A pool-cleaning robot traps air under its lid when it is lowered into the water. Each vent must let that air out upward and then close, so the pumps don't draw in water past the filter's inlets.

The vent insert is given. Its top is flat: an oval opening of 14.8 × 36.8 mm with a land round it, 17.4 × 39.4 mm outside. A bar 2.4 mm wide crosses the opening lengthwise. In its middle is a boss with a 3 mm bore, which runs from the top face to 6.5 mm below it. The closing piece goes in from above and must hold itself.

Air lifts it with hardly any pressure. The pumps pull it down with about 1.5 kPa. It lives in chlorinated water and has to be replaceable by hand. We fit 3,000 a year.

Light opening and self-holding both point to soft rubber, so disc and stem are one piece, pressed from silicone.

The disc is an oval of 18 × 40 mm, 1 mm thick. It covers the whole land with 0.3 mm to spare all round. At that thickness its long sides bend up easily and let the air past. Under suction it carries 1.5 kPa × 430 mm² = 0.6 N. The bar supports it along the middle, so it spans only about 6 mm on each side and can't be drawn through.

The stem is 3 mm across and as long as the bore, 6.5 mm. Below it the tip swells to 3.8 mm and then narrows to 2.2. The narrow end finds the bore, the swelling squeezes through, and the step behind it holds the valve down. It pulls out by hand the same way, and the soft tip also strips from its mould without a slide.

The part in FreeCAD (millimetres):

```python
"""Vent valve. Lets the air out as the robot sinks; the pumps' suction draws it onto its seat.

z points up, and the insert's top face lies at z = 4 (VENT_SEAT), not at the origin.
"""

import FreeCAD as App
import Part
from FreeCAD import Vector

VENT_SIZE = (9, 20)
VENT_SEAT = 4


def oval(grow, z):
    ellipse = Part.Ellipse(Vector(0, VENT_SIZE[1] + grow, z), Vector(-VENT_SIZE[0] - grow, 0, z), Vector(0, 0, z))
    return Part.Wire(ellipse.toShape())


valve = Part.Face(oval(0, VENT_SEAT)).extrude(Vector(0, 0, 1))
stem = Part.makeCylinder(1.5, VENT_SEAT + 2.5, Vector(0, 0, -2.5))
barb = Part.makeCone(1.1, 1.9, 1.5, Vector(0, 0, -4))
valve = valve.fuse([stem, barb]).removeSplitter()

result = valve
Part.show(result)
```
